A stainless outlet pipe of 76.1 × 2 mm must be joined to a pump through a wafer valve that is 46 mm long. The joint face follows DN65 PN16 in its four-bolt form: 185 mm outside, four M16 bolts on a 145 mm circle, at 45° to the vertical. The bolts are 80 mm long; they pass this flange and the valve, and end in threads 18 mm deep in the pump. Water flows at 10 L/s, under the tank's small head or slight suction. The pump stands on feet of its own. One is needed per robot, 40 a year.

The pipe is stainless and the joint is always wet, so the flange is 304 and can be welded to the pipe. A turned ring with four drilled 18 mm holes is enough for 40 a year.

The bolts settle the thickness. At 18 mm, 80 − 46 − 18 leaves 16 mm of thread in the pump, as long as the bolt's diameter and 2 mm short of the thread's end.

The pipe enters a 76.5 mm socket from behind and stops 4 mm short of the face. The weld is made at the back, away from the valve's sealing surface. In front of the pipe's end the bore narrows to 72 mm, which matches the pipe's own bore, so the water meets no step.

CAD program (build123d, mm):

```python
"""Suction flange."""

import math
from build123d import *

LEFT, RIGHT = SIDES = (-1, 1)
CLEAR = {3: 3.4, 4: 4.5, 5: 5.5, 6: 6.6, 8: 9, 10: 11, 12: 13.5, 16: 18}
FLANGE_DN50, FLANGE_DN65, FLANGE_T = (165, 125), (185, 145), 18  # EN 1092 PN16: outside, bolt circle
PIPE_DN65 = (76.1, 2)
PIPE_DN40 = (48.3, 2.6)
SWIVEL_R = 55
SWIVEL_BOLTS = (84, 48)


def polygon(points, plane=Plane.XY):
    """A face through (u, v) corners; a third figure rounds that corner or, if negative, chamfers it."""
    flat, edges, ends = [Vector(p[:2]) for p in points], [], []
    for k, here in enumerate(flat):
        size = points[k][2] if len(points[k]) > 2 else 0
        back, on = (flat[k - 1] - here).normalized(), (flat[(k + 1) % len(flat)] - here).normalized()
        cut = size / math.tan(math.radians(back.get_angle(on)) / 2) if size > 0 else -size
        ends.append((here + back * cut, here + on * cut))
        if size:
            edges.append(Edge.make_tangent_arc(ends[k][0], -back, ends[k][1]) if size > 0 else Edge.make_line(*ends[k]))
    edges += [Edge.make_line(ends[k - 1][1], ends[k][0]) for k in range(len(flat)) if (ends[k - 1][1] - ends[k][0]).length > 1e-6]
    face = Face(Wire(edges))
    return plane * (face if face.normal_at().Z > 0 else -face)


def section(points):
    """The half section (radius, z) of a turned piece."""
    return polygon(points, Plane.XZ)


def grid(size):
    return [(u * size[0] / 2, v * size[1] / 2) for u in SIDES for v in SIDES]


def circle_of(diameter, count, start=0, centre=(0, 0)):
    turns = [math.radians(start + 360 * k / count) for k in range(count)]
    return [(centre[0] + diameter / 2 * math.cos(a), centre[1] + diameter / 2 * math.sin(a)) for a in turns]


SOCKET = 4  # a pipe ends so far behind the face of its flange
SWIVEL_FLANGE_T = 12


def flange_section(outside, thickness, pipe):
    """A socket-weld flange with its face on z = 0."""
    bore = round(pipe[0] - 2 * pipe[1]) / 2
    return [(bore, 0), (outside / 2, 0, -1), (outside / 2, thickness, -1), (pipe[0] / 2 + 0.2, thickness, -0.5), (pipe[0] / 2 + 0.2, SOCKET), (bore, SOCKET)]


FLANGES = {"suction": (flange_section(FLANGE_DN65[0], FLANGE_T, PIPE_DN65), circle_of(FLANGE_DN65[1], 4, 45), 16),
           "discharge": (flange_section(FLANGE_DN50[0], FLANGE_T, PIPE_DN40), circle_of(FLANGE_DN50[1], 4, 45), 16),
           "swivel": (flange_section(2 * SWIVEL_R, SWIVEL_FLANGE_T, PIPE_DN40), grid(SWIVEL_BOLTS), 6)}


def turned(profile, holes=(), screw=None):
    """A turned piece, with clearance holes for screws along its axis."""
    with BuildPart() as part:
        revolve(section(profile), Axis.Z)
        if holes:
            with Locations(*[(*p, profile[0][1]) for p in holes]):
                Hole(CLEAR[screw] / 2)
    return part.part


result = turned(*FLANGES['suction'])
```
